Fixed half of a door hinge on an outdoor steel cabinet. All positions are from the hinge axis.

- Pin: 7.8 mm shank, reaching about 40 mm into this half and turning in it.
- Jamb: a flat face 22.5 mm behind the axis. It runs from 3 mm outside the axis to 30 mm inside it.
- Door: its edge flange passes 7.04 mm inside the axis, and ends 19.5 mm behind it when shut. It sweeps round the axis through 107° and must not rub.
- Wall: its outer face is 9 mm outside the axis; the hinge must not stand out past it.
- Load: the door pulls sideways with about 240 N at the upper hinge. At the lower one its weight, about 325 N, rests on the end of this half.
- Weather and prying hands for decades, with no upkeep.
- 3,200 a year, for left and right doors.

The leaf has to get from the pin to the jamb behind the door's edge, where there is hardly any room. Between the door's flange and the jamb lie 22.5 − 19.5 = 3 mm. I take 2.66 mm sheet, which leaves 0.34 mm. The 3.04 mm sheet used for cabinets would foul.

The strip is curled three quarters round an 8 mm bore, runs straight back outside the pin, then turns inward as a foot 28 mm wide that lies flat on the jamb for welding. Outside, the curl has a radius of 6.66 mm, so the door's flange swings past it with 0.38 mm to spare.

The arm bends most at the foot: 240 × 21.2 / (60 × 2.66² / 6) ≈ 72 MPa, with a leaf 60 mm high. Stainless 304 yields at about 205 MPa, and doesn't rust where the pin wears off the paint. Laser cutting, one bend and a curl make it. Turned over, it fits the other hand.

CAD program (FreeCAD, mm):

```python
"""Jamb leaf."""

from math import cos, radians, sin
import FreeCAD as App
import Part
from FreeCAD import Vector

JAMB_IN = 30
LEAF_L = 60
HINGE_PIN_D = 8
JAMB_LEAF_T = 2.66  # bent at an inner radius of one thickness
JAMB_LEAF_FOOT = 28
HINGE_IN = 7.5


def polar(radius, angle, about=(0, 0)):
    return (about[0] + radius * cos(radians(angle)), about[1] + radius * sin(radians(angle)))


def point(u, v):
    return Vector(u, v, -LEAF_L / 2)


def line(a, b):
    return Part.LineSegment(point(*a), point(*b)).toShape()


def arc(radius, start, end, about=(0, 0)):
    angles = (start, (start + end) / 2, end)
    return Part.Arc(*[point(*polar(radius, angle, about)) for angle in angles]).toShape()


r, t = HINGE_PIN_D / 2, JAMB_LEAF_T
x, y = r + t, JAMB_IN - HINGE_IN
bend = (x - 2 * t, y - 2 * t)
foot = x - JAMB_LEAF_FOOT

# A leaf along +y, curled three quarters round the pin.
profile = Part.Wire([
    arc(r, 90, 360),
    line((r, 0), (r, bend[1])),
    arc(t, 0, 90, bend),
    line((bend[0], y - t), (foot, y - t)),
    line((foot, y - t), (foot, y)),
    line((foot, y), (bend[0], y)),
    arc(2 * t, 90, 0, bend),
    line((x, bend[1]), (x, 0)),
    arc(r + t, 360, 90),
    line((0, r + t), (0, r)),
])

result = Part.Face(profile).extrude(Vector(0, 0, LEAF_L))
Part.show(result)
```
